- Stands on a rover's deck and carries a 0.5 kg camera over a forward-looking rangefinder.
- Datum: the deck's top, on the centre line, under the camera's screw.
- Camera: 1/4-20 screw to ISO 1222, from below; base at least 50 mm up.
- Rangefinder: 49 mm wide, top at 35 mm, its lenses facing forward 20 mm ahead of the datum. Nothing may stand before them.
- A box wall rises 20 mm behind the datum.
- Deck screws: M3, at 54 mm right and 12 ahead, and at 54 mm left and 12 behind; left and right as seen from the front.
- Rough ground, sun and water. Ten a year.

The rangefinder needs a tunnel and the camera a table above it, so the bridge is one strip folded into a hat. Four bends on the brake do it, with no welding and no tooling.

It is 38 mm deep, which fits between the box wall and the plane of the lenses. Inside, the tunnel is 62 mm wide and leaves 6.6 mm on each side of the rangefinder. The top is 60 mm above the deck, with a 7 mm eye for the camera's screw.

The sheet is 1.9 mm steel. A jolt of five times the camera's weight, 25 N at mid-span, bends the top to about 21 MPa at the eye. Steel folds cleanly, and 8 µm of zinc keeps off rust.

The feet spread to 120 mm and take the two diagonal deck screws. Their holes repeat after half a turn, so the bridge fits either way round. The feet also have a second pair of 3.4 mm holes and two 7 mm eyes.

CAD program (FreeCAD, mm):

```python
"""Camera bridge."""

import FreeCAD as App
import Part
from FreeCAD import Vector

M3_CLEAR = 3.4
BRIDGE_W = 66
BRIDGE_H = 60
BRIDGE_FEET = 120
BRIDGE_D = 38
BRIDGE_T = 1.9
BRIDGE_BEND = 2
BRIDGE_SCREW, BRIDGE_SPARE, BRIDGE_EYE, BRIDGE_EYE_D, BRIDGE_CORNER = (54, -12), (42, 12), 48, 7, 2
BRIDGE_HOLES = [(side * x, side * y, d) for side in (-1, 1) for x, y, d in ((*BRIDGE_SCREW, M3_CLEAR), (*BRIDGE_SPARE, M3_CLEAR), (BRIDGE_EYE, 0, BRIDGE_EYE_D))]


def rounded_face(corners, y):
    """Face at y from square corners (x, z, radius)."""
    points = [Vector(u, y, v) for u, v, r in corners]
    ends = []
    arcs = []
    for i, (u, v, r) in enumerate(corners):
        p = points[i]
        if r == 0:
            ends.append((p, p))
            arcs.append(None)
            continue
        back = (points[i - 1] - p).normalize() * r
        ahead = (points[(i + 1) % len(points)] - p).normalize() * r
        centre = p + back + ahead
        middle = centre + (p - centre).normalize() * r
        ends.append((p + back, p + ahead))
        arcs.append(Part.Arc(p + back, middle, p + ahead).toShape())
    edges = []
    for i, arc in enumerate(arcs):
        edges.append(Part.LineSegment(ends[i - 1][1], ends[i][0]).toShape())
        if arc:
            edges.append(arc)
    return Part.Face(Part.Wire(edges))


x, t = BRIDGE_W / 2, BRIDGE_T
half = [(BRIDGE_FEET / 2, 0, 0), (BRIDGE_FEET / 2, t, 0), (x, t, BRIDGE_BEND), (x, BRIDGE_H, BRIDGE_BEND + t)]
inner = [(x - t, BRIDGE_H - t, BRIDGE_BEND), (x - t, 0, BRIDGE_BEND + t)]
section = rounded_face(
    half + [(-u, v, r) for u, v, r in reversed(half)] + [(-u, v, r) for u, v, r in reversed(inner)] + inner,
    -BRIDGE_D / 2,
)
bridge = section.extrude(Vector(0, BRIDGE_D, 0))

corner_edges = [
    e for e in bridge.Edges
    if abs(e.CenterOfMass.x) > BRIDGE_FEET / 2 - 0.01 and e.BoundBox.ZLength > t / 2
]
bridge = bridge.makeFillet(BRIDGE_CORNER, corner_edges)

for hx, hy, d in BRIDGE_HOLES + [(0, 0, BRIDGE_EYE_D)]:
    bridge = bridge.cut(Part.makeCylinder(d / 2, BRIDGE_H + 2, Vector(hx, hy, -1)))

result = bridge
Part.show(result)
```
